Three contactors and a timer stand on an EN 60715 rail, 35 x 7.5. This part holds one contactor's magnet there.
- x from its centre, y from the rail's centre line, z from 5 mm behind the rail's front.
- Pitch 45 mm; 2.2 kg starter.
- Lifts off at a 5° tilt; alternatively two M4 screws.
- Catch: 9 mm wide, z 1.5 to 4.8, slides 2.8 mm down. Its spring puts 12 N on a 2.5 mm pin at y −32.5.
- Core: 16 x 58 mm at x −4.5, back at z 9, on a sponge cushion 2.8 mm thick when free.
- Coil board: x 9.8 to 20.2, rear z 50.
- Housing: seats at z 58, latches 18 mm wide, barbs z 46.3 to 49.4.
- Keys join neighbours, gripping at y ±39.8, z 28 to 43. The timer's toe enters the right side, y 22.7 to 29.2, then rises 4.3 mm.
- −5 to 40 °C; flame-retardant.
- 60,000 a year.

One part has to grip the rail, locate the magnet and link up with its neighbours. At 60,000 a year that is an injection moulding, in flame-retardant glass-filled nylon. Slides form the catch's tunnel, the latch windows and the key notches.

The body is 44.9 mm wide, so 0.1 mm remains at the 45 mm pitch. Three fixed hooks reach 2 mm behind the rail's upper lip, in a slot of 1.3 mm. Below, the recess wall is cut back 2.6 mm behind a short land; a straight wall would catch the lip when the foot, tilted by 5°, rises 2 mm to free its hooks.

Over the tunnel the floor is only about 1.9 mm thick, so a boss deepens the pin's hole to 4.4 mm. A nest with 0.2 mm of play on each side locates the core. Four ribs stop 0.3 mm behind the coil board. Draft takes the walls from about 2.4 mm at the floor to 1.5 mm at the mouth. Ridges with 0.6 mm lips take the keys.

The model, in CadQuery:

```python
"""Base. The finished part has x = 0 at the core's centre, 4.5 mm left of the body's centre; the foot is first drawn about the body's centre."""

from math import radians, tan
import cadquery as cq

DRAFT = 0.5
RIGHT = 26.95
MIDDLE = 4.5
FOOT, FLOOR, RIM = 5, 7, 1.8
RAIL_RECESS = 35.3
HOOK_TIP = 15.5
LIP_SLOT = 1.3
HOOK_X = (-16.5, 0, 16.5)
RECESS_LAND, RECESS_RELIEF = 1.2, 2.6
CATCH_W = 9
CATCH_Z = (1.5, 4.8)
CATCH_TRAVEL = 2.8
CATCH_SHOULDER = -18.8
CATCH_PIN_Y = -32.5
CATCH_PIN_D = 2.5
BASE_Y, FLANGE_Y, BASE_TOP = 37, 45.5, 58
BASE_ROOM = (-16, 25, -35, 35)
FIXING_X, FIXING_Y, FIXING_D = 15.5, 41, 4.5  # M4, diagonally
RIDGE_W, RIDGE_LIP, RIDGE_Y = 2.3, 0.6, (39.8, 42)
LATCH_W, LATCH_Z, LATCH_PLAY = 18, (46.3, 49.4), 0.2
POCKET_Y = 22.5
TOE_Y = (27, 30, 33.5)
STACK = 16
CORE_Y = 29
COIL_BOARD_Z = 50
BOARD_PLAY = 0.3
KEY_NOTCH_Y, KEY_NOTCH_Z = 39.5, (41.6, 43.2)


def lean(length):
    return length * tan(radians(DRAFT))


def block(x0, x1, y0, y1, start, end, angle=DRAFT, plane="XY"):
    """A block that has its full size at start, and narrows towards end."""
    return (
        cq.Workplane(plane)
        .workplane(offset=start)
        .center((x0 + x1) / 2, (y0 + y1) / 2)
        .rect(x1 - x0, y1 - y0)
        .extrude(end - start, taper=angle)
    )


def post(x, y, d, start, end, angle=DRAFT):
    return (
        cq.Workplane("XY")
        .workplane(offset=start)
        .center(x, y)
        .circle(d / 2)
        .extrude(end - start, taper=angle)
    )


def both_ends(shape):
    """The shape, and the same turned by half a turn."""
    return shape.union(shape.rotate((0, 0, 0), (0, 0, 1), 180))


def rail_foot(body, half, hooks, cored_to):
    """DIN foot in a block of the width 2 x half: recess, fixed hooks above, the catch's tunnel below.
    The lower wall is relieved behind the lip, so that the hooks lift off at a tilt of 5 degrees."""
    lip, slot = RAIL_RECESS / 2, CATCH_W / 2 + 0.35
    relief = [(-lip - lean(RECESS_LAND), FOOT - RECESS_LAND), (-lip - RECESS_RELIEF, 3), (-lip - RECESS_RELIEF - 0.1, 0)]
    recess = (
        cq.Workplane("YZ")
        .polyline([(lip + lean(FOOT), 0), (lip, FOOT), (-lip, FOOT), *relief])
        .close()
        .extrude(half + 1, both=True)
    )
    body = body.cut(recess)
    for x in hooks:
        hook = (
            cq.Workplane("YZ", origin=(x, 0, 0))
            .polyline([
                (lip + 1, 1),
                (lip + 1, FOOT - LIP_SLOT),
                (HOOK_TIP + 0.8, FOOT - LIP_SLOT),
                (HOOK_TIP, FOOT - LIP_SLOT - 0.7),
                (HOOK_TIP, 1),
            ])
            .close()
            .extrude(2, both=True)
        )
        body = body.cut(block(x - 2.2, x + 2.2, HOOK_TIP - 0.2, lip, FLOOR, FOOT - LIP_SLOT, 0)).union(hook)
    pockets = block(slot + RIM, half - RIM, POCKET_Y, cored_to, 0, FOOT).mirror("YZ", union=True)
    return (
        body.cut(both_ends(pockets))
        .cut(block(-slot, slot, 20, cored_to, 0, FOOT))
        .cut(block(-slot, slot, CATCH_Z[0] - 0.35, CATCH_Z[1] + 0.35, BASE_Y + 0.5, lip, plane="XZ"))
        .cut(block(-slot, slot, -FLANGE_Y - 1, -BASE_Y, 0, FOOT + 0.15))
        .cut(block(-slot - 1.5, slot + 1.5, CATCH_SHOULDER - CATCH_TRAVEL, -lip + 1, 0, FOOT))
        .union(post(0, CATCH_PIN_Y, 5.5, FLOOR, FLOOR + 2.5))
        .cut(post(0, CATCH_PIN_Y, CATCH_PIN_D, FLOOR + 2.5, FOOT - 1, 0))
    )


half, low, high = RIGHT - MIDDLE, *RIDGE_Y
inner = half - RIDGE_W

# flange and ridges of one side
side = (
    block(7.5, half, -FLANGE_Y, FLANGE_Y, FOOT, 0)
    .union(block(inner, half, -high, high, FOOT, BASE_TOP))
    .union(block(inner - RIDGE_LIP, half - 1, low, high, FOOT, BASE_TOP))
    .union(block(inner - RIDGE_LIP, half - 1, -high, -low, FOOT, BASE_TOP))
)
foot = (
    block(-half + 1, half - 1, -FLANGE_Y + 2, FLANGE_Y - 2, FOOT, 0)
    .union(block(-half + 1, half - 1, -BASE_Y, BASE_Y, FOOT, BASE_TOP))
    .union(both_ends(side))
    .cut(block(*BASE_ROOM, BASE_TOP, FLOOR).translate((-MIDDLE, 0, 0)))
)
foot = rail_foot(foot, half, HOOK_X, BASE_ROOM[3])
foot = (
    foot.cut(block(half - RIM - 1, half + 1, POCKET_Y, TOE_Y[1] + 0.15, 0, FOOT))  # takes the timer's toe
    .cut(block(-12, 12, BASE_Y + 0.5, FLANGE_Y - 3.5, 0, 3))
    .cut(both_ends(post(FIXING_X, FIXING_Y, FIXING_D, 0, FOOT)))
    .cut(both_ends(block(-half, half, KEY_NOTCH_Y, high, *KEY_NOTCH_Z, 0)))
    .cut(block(-LATCH_W / 2 - 0.3, LATCH_W / 2 + 0.3, LATCH_Z[0] - 0.3, LATCH_Z[1] + LATCH_PLAY, -BASE_Y - 1, BASE_Y + 1, 0, "XZ"))
)

x, y = STACK / 2 + 0.2, CORE_Y + 0.2
base = (
    foot.translate((MIDDLE, 0, 0))
    .union(block(-x - 1.5, x + 1.5, -y - 1.5, y + 1.5, FLOOR, 14))  # nest of the core
    .cut(block(-x, x, -y, y, 14, FLOOR))
)
for y in (-30, -10, 10, 30):  # ribs under the coil board
    base = base.union(block(17.8, 25.5, y - 1, y + 1, FLOOR, COIL_BOARD_Z - BOARD_PLAY))

result = base
```
